- 5,000 a year. It turns the line of a robot arm through 90°, from the elbow joint's output to the forearm.
- Datum: the point where the two axes cross. End A faces +Z, end B faces +X.
- End A: takes a spigot 104.92 mm across and 11 mm long, up to a plane at Z = 71.3 mm. A rubber seal closes over the seam on a 111.6 mm seat.
- End B: takes a spigot 77.92 mm across and 11 mm long, up to X = 72 mm. Its rubber band needs an 84.6 mm seat.
- Both spigots have ten radial M4 threads, 5.15 mm inside the end, the first 18° from a 3 mm alignment pin. The pin points to +X at end A and to -Z at end B.
- Load: 150 N·m at the motor's peak, and about a third more when a brake catches, as torsion at A and bending at B.
- Wires pass through from end to end.
- Mist and dust outside.

A bent, hollow piece with two different round ends is a casting. At 5,000 a year a gravity die in A356 fits, with a sand core for the inside, since no steel core could be drawn out of the bend.

The body blends from one diameter to the other round the bend, with a 4 mm wall and a slight bulge on the outside. The inside stays open for the wires.

In the hollow of the bend the skin runs aslant to the sections that set those 4 mm, and they alone would leave only about 2.1 mm square to it. A gravity die wants 3 mm or more to fill, and the sand core can shift. So a cone below end A's collar fills the hollow with up to 3 mm more metal on its outside, clear of both collars, and the room inside keeps up to 1 mm farther off. Square to its face, the wall there is about 3.7 mm at its thinnest and 6 mm in the middle of the hollow.

Only the ends need accuracy. Both collars are bored, to 105 and 78 mm, and the bores run 2 mm past the spigots into the cast room, so the cutter leaves no step in the way. Each collar's wall is 3.3 mm. At end B, 150 N·m gives about 9 MPa in the full ring, or about 12 where the countersunk holes take a quarter of it. A catching brake adds about a third.

The screw holes are drilled in a jig, and a slot in each collar's end takes the alignment pin. Paint protects the outside; the seats are masked.

The model, in CadQuery:

```python
"""Elbow piece."""

from math import cos, radians, sin, tan
import cadquery as cq

ELBOW_OFFSET = 130.8
SEAM_GAP = 0.5
LEAD = 0.5  # lead-in chamfers
KEY_D = 3
KEY_DOWN = 3
SINK = 0.25  # countersunk heads lie so far under a collar's face
SCREW_CLEAR, SCREW_SUNK = 4.5, 8.96  # M4
SEAM_LENGTH, SEAM_COUNT = 11, 10  # radial screws
LARGE_SEAM = (57.5, 55.8, 52.5)  # radii: outer, collar, seat
ELBOW_SEAM = (44, 42.3, 39)
LARGE_MOUTH = -59

ELBOW_FACE = ELBOW_OFFSET + LARGE_MOUTH - SEAM_GAP
ELBOW_PORT, ELBOW_BULGE = 72, 2
ELBOW_PIVOT = (ELBOW_PORT - SEAM_LENGTH - 2, ELBOW_FACE - SEAM_LENGTH - 2)
ELBOW_WALL = 4
# In the hollow of the bend the skin runs aslant to the sections: a cone round end A's axis, as (r, z), fills it from outside, and the room keeps so much farther off
ELBOW_FILL = ((LARGE_SEAM[0] - 3.2, ELBOW_PIVOT[1] - 20), (LARGE_SEAM[0] - 0.1, ELBOW_PIVOT[1] + 0.7))
ELBOW_INSET = 1
ELBOW_RUN_OUT = 2  # its two seats are bored so far past the spigots, out into the cast room

# A seam's origin is the collar's end, and its z points out of the collar.
ELBOW_SEAMS = (
    (LARGE_SEAM, cq.Location((0, 0, ELBOW_FACE))),
    (ELBOW_SEAM, cq.Location((ELBOW_PORT, 0, 0), (0, 1, 0), 90)),
)


def core(wall):
    """What lies between the z axis and a wall, given as (r, z)."""
    section = [(0, wall[0][1]), *wall, (0, wall[-1][1])]
    return cq.Workplane("XZ").polyline(section).close().revolve(360, (0, 0, 0), (0, 1, 0)).val()


def collar_holes(seam, place):
    """The countersunk screw holes round a collar."""
    outer, collar, seat = seam
    r, sink, depth = SCREW_CLEAR / 2, SCREW_SUNK / 2 + SINK, collar - seat + 0.5
    hole = (
        cq.Workplane("XY")
        .polyline([(0, 0), (0, sink), (r - sink, r), (-depth, r), (-depth - r * tan(radians(20)), 0)])
        .close()
        .revolve(360, (0, 0, 0), (1, 0, 0))
        .val()
    )
    return (
        cq.Workplane(cq.Plane(place))
        .workplane(offset=0.35 - SEAM_LENGTH / 2)
        .polarArray(collar, 180 / SEAM_COUNT, 360, SEAM_COUNT)
        .eachpoint(lambda loc: hole.moved(loc), True)
    )


def key_notch(seam, place):
    """The slot in a collar's end that takes the alignment pin."""
    return (
        cq.Workplane(cq.Plane(place))
        .center(seam[1] - 1.5, 0)
        .box(6, KEY_D + 0.1, 2 * KEY_DOWN + KEY_D + 1)
    )


def collar_bore(seam, place, run_out=SEAM_GAP):
    """The machined seat and end face of a cast collar."""
    outer, collar, seat = seam
    wall = [(seat, -SEAM_LENGTH - run_out), (seat, -LEAD), (seat + LEAD, 0), (outer, 0), (outer, 3)]
    return core(wall).moved(place)


def elbow_row(angle):
    """The bend's section so many degrees round: its nearest and farthest distance from the inside of the bend, and its half width."""
    t = sin(radians(angle)) ** 2
    half = LARGE_SEAM[0] + (ELBOW_SEAM[0] - LARGE_SEAM[0]) * t
    middle = ELBOW_PIVOT[0] + (ELBOW_PIVOT[1] - ELBOW_PIVOT[0]) * t
    return middle - half, middle + half + ELBOW_BULGE * sin(radians(2 * angle)) ** 2, half


def elbow_body(wall=0, beyond=0):
    """The elbow piece's outer body, or with a wall the room in it, reaching so far beyond its two ends."""
    sections = []
    for angle in range(0, 91, 15):
        inner, outer, half = elbow_row(angle)
        if wall:
            inner += ELBOW_INSET * sin(radians(2 * angle)) ** 2
        u, v = -cos(radians(angle)), -sin(radians(angle))
        middle = (inner + outer) / 2
        centre = (ELBOW_PIVOT[0] + u * middle, 0, ELBOW_PIVOT[1] + v * middle)
        section = cq.Workplane(cq.Plane(centre, (u, 0, v), (-v, 0, u)))
        if 0 < angle < 90:
            section = section.ellipse((outer - inner) / 2 - wall, half - wall)
        else:
            section = section.circle(half - wall)
        sections.append(section.val())
    body = cq.Workplane(obj=cq.Solid.makeLoft(sections))
    for (outer, collar, seat), place in ELBOW_SEAMS:
        neck = -SEAM_LENGTH - 2
        if wall:
            end = [(outer - wall, neck), (seat - 1, neck + 1.5), (seat - 1, beyond)]
        else:
            end = [(outer, neck), (outer, -SEAM_LENGTH), (collar, 0.05 - SEAM_LENGTH), (collar, beyond)]
        body = body.union(core(end).moved(place))
    return body


piece = elbow_body().union(core(ELBOW_FILL)).cut(elbow_body(ELBOW_WALL, 1))
for seam, place in ELBOW_SEAMS:
    piece = (
        piece.cut(collar_bore(seam, place, ELBOW_RUN_OUT))
        .cut(key_notch(seam, place))
        .cut(collar_holes(seam, place))
    )

result = piece
```
